A robot's forearm rolls about its own length. This part stands still inside the joint and carries everything in front of it.

All positions run forward from its rear face.
- Rear, x = 0: the arm housing, with twelve M6 screws from behind on a 108 mm circle, in threes at 45° ± 15° and so on round, and a 5 mm pin at radius 54, at the top (+Z). A bearing shield enters here, 88 mm across and 5 deep, with a 63 mm hub to x = 13.
- x = 18: a ball bearing 80 x 110 x 16.
- Front, x = 114: the gear unit's hub, with a 40 mm spigot and eight M6 threads on a 52 mm circle.
- A zero gauge, M8, at radius 70.5 on the +Y side, pointing forward.

A housing turns round it from x = 15 on, 102 mm inside, and at the front the gear unit's turning collar leaves 72. A 28 mm shaft runs through the middle. Tilting moment: 390 N m. Quantity: 1,200 a year.

I make it a hollow stub with a flange at the rear and a wall at the front, sand cast in A356 over one core and then milled. Turning it from solid would cut away most of the bar.

The rear flange is 14 mm thick, which leaves 1 mm to the turning housing and room for M6 threads 13 mm deep. A small lug carries the gauge outside the joint. The bearing seat follows directly, against a shoulder at x = 18.

From there the tube is 77 mm outside and 66 mm inside. Under the full 390 N m it sees about 19 MPa. It narrows to 74 mm toward the front, and to 70 mm over the last 3 mm, to pass the 72 mm opening. That makes it weakest where it meets the front wall, 75.2 mm outside and 64 mm inside: about 20 MPa, still low for this alloy.

The 70 mm end has 1 mm a side to the turning collar, which is no more than a sand casting may stray. So it is cast at 74 mm, for 2 mm of stock a side, and machined to 70 mm, in one setting with the bearing seat. The collar reaches back over the last 1 mm only, so it stays clear of the cast skin behind.

The front wall is 12 mm thick. The hub's eight screws go through it from inside, where a driver reaches them through the open rear end. Its 40 mm bore centres the hub and lets the shaft through. The seats have 2 mm of machining stock, except the shield's recess, which is cut 7 mm deep from solid metal.

The model, in CadQuery:

```python
"""A4 spindle."""

import math
import cadquery as cq

LIGHT_STOCK = 2  # machining allowance on aluminium castings
DRAFT = 1.5
SNUG = 0.01
POINT = math.tan(math.radians(20))  # height of a 140 degree drill point for each mm of radius
HUB_PCD = 52
HUB_PROUD = 2
HUB_SCREWS = 8
A4_SPIGOT = 40
BEARING_BORE, BEARING_WIDTH = 80, 16


def polar(r, degrees):
    return r * math.cos(math.radians(degrees)), r * math.sin(math.radians(degrees))


ARM_R = 62
SHIELD_D, SHIELD_REAR, SHIELD_HUB = 88, 5, 63


def pocket_screws(r, spread):
    """Twelve screws in four threes, about 45, 135, 225 and 315 degrees from +Y toward +Z."""
    return [polar(r, a + s * spread) for a in (45, 135, 225, 315) for s in (-1, 0, 1)]


ARM_JOINT, ARM_PIN = pocket_screws(54, 15), (0, 0, 54)
A4_LENGTH = 116
SPINDLE_LENGTH, SPINDLE_FLANGE, SPINDLE_SEAT, SPINDLE_WALL = A4_LENGTH - HUB_PROUD, 14, 18, 12
A4_GAUGE = 70.5


def spindle_skin():
    seat, end = SPINDLE_SEAT + BEARING_WIDTH + 1, SPINDLE_LENGTH + LIGHT_STOCK
    seat_r, nose_r = (BEARING_BORE + SNUG) / 2, 35 + LIGHT_STOCK

    # The barrel tapers between two bends of radius 20
    slope = math.atan2(38.5 - nose_r, 20)
    run = 20 * math.tan(slope / 2)
    du, dv = run * math.cos(slope), run * math.sin(slope)
    barrel = (
        cq.Workplane("XY")
        .moveTo(0, 0)
        .lineTo(0, ARM_R)
        .lineTo(SPINDLE_FLANGE, ARM_R)
        .lineTo(SPINDLE_FLANGE, 43)
        .lineTo(SPINDLE_SEAT, 43)
        .lineTo(SPINDLE_SEAT, seat_r)
        .lineTo(seat - 2 + (42 - seat_r) * 4 / 3.5, seat_r)
        .lineTo(seat + 2, 38.5)
        .lineTo(end - 26 - run, 38.5)
        .tangentArcPoint((end - 26 + du, 38.5 - dv), relative=False)
        .lineTo(end - 6 - du, nose_r + dv)
        .tangentArcPoint((end - 6 + run, nose_r), relative=False)
        .lineTo(SPINDLE_LENGTH - 3, nose_r)
        .lineTo(SPINDLE_LENGTH - 3, 35)  # runs 1 a side inside the gear unit's turning collar
        .lineTo(SPINDLE_LENGTH, 35)
        .lineTo(SPINDLE_LENGTH, 0)
        .close()
        .revolve(360, (0, 0, 0), (1, 0, 0))
    )

    # Gauge lug, drafted each way from its middle
    tip = A4_GAUGE + 9
    drafted_tip = tip - 9 * math.tan(math.radians(DRAFT))
    lug = (
        cq.Workplane("YZ")
        .polyline([(ARM_R - 12, -9), (drafted_tip, -9), (tip, 0), (drafted_tip, 9), (ARM_R - 12, 9)])
        .close()
        .extrude(SPINDLE_FLANGE)
        .edges("|X")
        .edges(">>Y[-2]")
        .fillet(1.5)
    )
    return barrel.union(lug)


def spindle_room():
    seat = SPINDLE_LENGTH - SPINDLE_WALL
    shield_r, room_r, pilot_r = SHIELD_D / 2, (SHIELD_HUB + 3) / 2, A4_SPIGOT / 2
    return (
        cq.Workplane("XY")
        .polyline([
            (0, 0), (0, shield_r + 0.5), (0.5, shield_r), (SHIELD_REAR, shield_r),
            (SHIELD_REAR, room_r), (seat - 16, room_r), (seat - 5, 32), (seat, 32),
            (seat, pilot_r), (SPINDLE_LENGTH - 0.5, pilot_r), (SPINDLE_LENGTH, pilot_r + 0.5), (SPINDLE_LENGTH, 0),
        ])
        .close()
        .revolve(360, (0, 0, 0), (1, 0, 0))
    )


def make_spindle():
    rear = cq.Workplane("YZ")
    front = cq.Workplane("YZ", origin=(SPINDLE_LENGTH, 0, 0))
    pin_hole = (
        cq.Workplane("XY", origin=ARM_PIN)
        .polyline([(0, 0), (0, 2.5), (9, 2.5), (9, 2.4), (10, 2.4), (10 + 2.4 * POINT, 0)])
        .close()
        .revolve(360, (0, 0, 0), (1, 0, 0))
    )
    return (
        spindle_skin()
        .cut(spindle_room())
        # Joint threads
        .copyWorkplane(rear).pushPoints(ARM_JOINT).circle(5 / 2).cutBlind(16)
        .copyWorkplane(rear).pushPoints(ARM_JOINT).circle(6 / 2).cutBlind(13)
        # Pin hole
        .cut(pin_hole)
        # Gauge thread
        .copyWorkplane(rear).pushPoints([(A4_GAUGE, 0)]).circle(8 / 2).cutBlind(SPINDLE_FLANGE + LIGHT_STOCK + 4)
        # Hub holes
        .copyWorkplane(front).polarArray(HUB_PCD / 2, 22.5, 360, HUB_SCREWS).circle(6.6 / 2).cutBlind(-SPINDLE_WALL - 0.5)
    )


result = make_spindle()
```
